Design the body that fixes a floating coolant nose to a server. Heights are from the cavity floor, on which the nose's seal slides.

- Server port: SAE J1926 dash 8, 3/4-16 UNF, stud 11.1 mm, O-ring 16.36 × 2.21; tightened by spanner.
- Nose flange: 22.6 mm across, from 0.3 to 3.8 mm. It must move 1.15 mm every way and then stop on this part.
- A 16 × 2.5 mm face O-ring moves with the flange and seals on the floor.
- Inside that ring a plastic seat, 14.8 mm across with an 8.5 mm hole, slides on the floor and needs support at full offset.
- A screwed cover closes the cavity: M24 × 1, inner face at 4.6 mm, 25.6 mm head seating at 10.7 mm.
- A plastic washer, 22.4 mm across and 0.8 mm thick, lies between the flange and the cover.
- Pressure drives the nose against the cover with 554 N at 16 bar and 1.66 kN at burst.
- Flow 6 l/min, water or glycol, through 38 mm² or more.
- Stay inside a 32 mm circle.
- 100,000 a year.

The flange and its float set the size: 22.6 + 2 × 1.15 gives a 24.9 mm cavity, and 1.45 mm walls make the outside 27.8 mm below the spanner's hexagon. That wall has 120 mm² of section, so 1.66 kN pulls it with 14 MPa.

It is turned from 32 mm bar of 316, for life in the coolant. The stud end comes first. Floor, cavity and end face are then cut in one chucking, because the 10.7 mm between floor and end face sets the squeeze of the sliding seal. The cavity is wider than the M24 thread, so the threading tool runs out freely.

The 12 mm bore narrows to 9.5 mm just below the floor. With a 12 mm hole, the seat's edge at full offset would overlap the floor by 7.4 - 1.15 - 6 = 0.25 mm. With the throat and its broken edge it overlaps by 1.3 mm.

For the spanner, the outside from 5.4 mm above the floor to the end face is a full hexagon, 27 mm across flats. It is milled on a collar turned to 31 mm, which blunts the corners and stays inside the 32 mm circle. Each flat is 15.2 mm wide. Cut 0.4 mm deep into the 27.8 mm round, it would be only 6.6 mm wide: a twelve-point ring spanner would turn freely on such flats, and an open one, bearing 3.3 mm from the middle of a flat, could round them off.

CAD program (FreeCAD, mm):

```python
"""Plug housing, with z from the end of its stud: the cavity floor is at z = 13.9."""

import math
import FreeCAD as App
import Part
from FreeCAD import Vector

BREAK = 0.2  # edge break
RATED_FLOAT = 1  # of the nose, each way
FLOAT = RATED_FLOAT + 0.15  # to its stop, with room for tolerance and run-out
PLUG_THREAD = 19.05
PLUG_STUD = 11.1
PLUG_NECK_D, PLUG_NECK_W = 16.8, 2.4
HOUSING_D, HOUSING_L, HOUSING_BORE = 27.8, 24.6, 12
HOUSING_CHAMFER, HOUSING_RIM = 0.5, 0.3
HOUSING_AF, HOUSING_CORNERS, HOUSING_FLATS_AT = 27, 31, 19.3  # a full hexagon for the spanner, milled on a turned collar
THROAT_D, THROAT_AT, DRILL_POINT = 9.5, 11, 140  # the bore narrows, so that the floor bears the spring seat at full float
FLOOR_AT, CAVITY_TO = 13.9, 18.9  # the cavity is undercut, and the cover's thread runs out into it
COVER_THREAD = 24
FLANGE_D = 22.6
CAVITY_D = FLANGE_D + 2 * FLOAT


def run(d0, d1, angle):
    """Length of a cone between two diameters."""
    return abs(d1 - d0) / 2 / math.tan(math.radians(angle))


def stud(thread, neck_d, neck_w, length):
    """Outline of a threaded stud from its end to its shoulder: chamfer, thread, chamfer, neck."""
    chamfer_l = run(neck_d, thread, 45)
    return [(neck_d, 0), (thread, chamfer_l), (thread, length - neck_w - chamfer_l), (neck_d, length - neck_w), (neck_d, length)]


PLUG_STUD_LINE = stud(PLUG_THREAD, PLUG_NECK_D, PLUG_NECK_W, PLUG_STUD)
HOUSING_LINE = [(HOUSING_D - 2 * HOUSING_CHAMFER, PLUG_STUD), (HOUSING_D, PLUG_STUD + HOUSING_CHAMFER),
                (HOUSING_D, HOUSING_FLATS_AT), (HOUSING_CORNERS - 2 * HOUSING_RIM, HOUSING_FLATS_AT),
                (HOUSING_CORNERS, HOUSING_FLATS_AT + HOUSING_RIM),
                (HOUSING_CORNERS, HOUSING_L - HOUSING_RIM), (HOUSING_CORNERS - 2 * HOUSING_RIM, HOUSING_L)]
THROAT_LINE = [(HOUSING_BORE, 0), (HOUSING_BORE, THROAT_AT), (THROAT_D, THROAT_AT + run(THROAT_D, HOUSING_BORE, DRILL_POINT / 2))]
CAVITY_LINE = [(THROAT_D, FLOOR_AT - BREAK), (THROAT_D + 2 * BREAK, FLOOR_AT), (CAVITY_D, FLOOR_AT),
               (CAVITY_D, CAVITY_TO), (COVER_THREAD, CAVITY_TO), (COVER_THREAD, HOUSING_L)]


def section(outline):
    """Half section between an outline and the axis, ready to revolve."""
    points = [Vector(0, 0, outline[0][1]), *[Vector(d / 2, 0, z) for d, z in outline], Vector(0, 0, outline[-1][1])]
    return Part.Face(Part.makePolygon(points + points[:1]))


def six_flats(across, z, length):
    """What is milled away round a hexagon, from height z."""
    corner_r = across / 2 / math.cos(math.radians(30))
    corners = [Vector(corner_r * math.cos(math.radians(a)), corner_r * math.sin(math.radians(a)), z) for a in range(30, 390, 60)]
    hexagon = Part.Face(Part.makePolygon(corners + corners[:1])).extrude(Vector(0, 0, length))
    return Part.makeCylinder(across, length, Vector(0, 0, z)).cut(hexagon)


AXIS = Vector(0, 0, 1)

housing = section(PLUG_STUD_LINE + HOUSING_LINE).revolve(Vector(0, 0, 0), AXIS, 360)
housing = housing.cut(section(THROAT_LINE + CAVITY_LINE).revolve(Vector(0, 0, 0), AXIS, 360))
housing = housing.cut(six_flats(HOUSING_AF, HOUSING_FLATS_AT, HOUSING_L - HOUSING_FLATS_AT))

result = housing.removeSplitter()
Part.show(result)
```
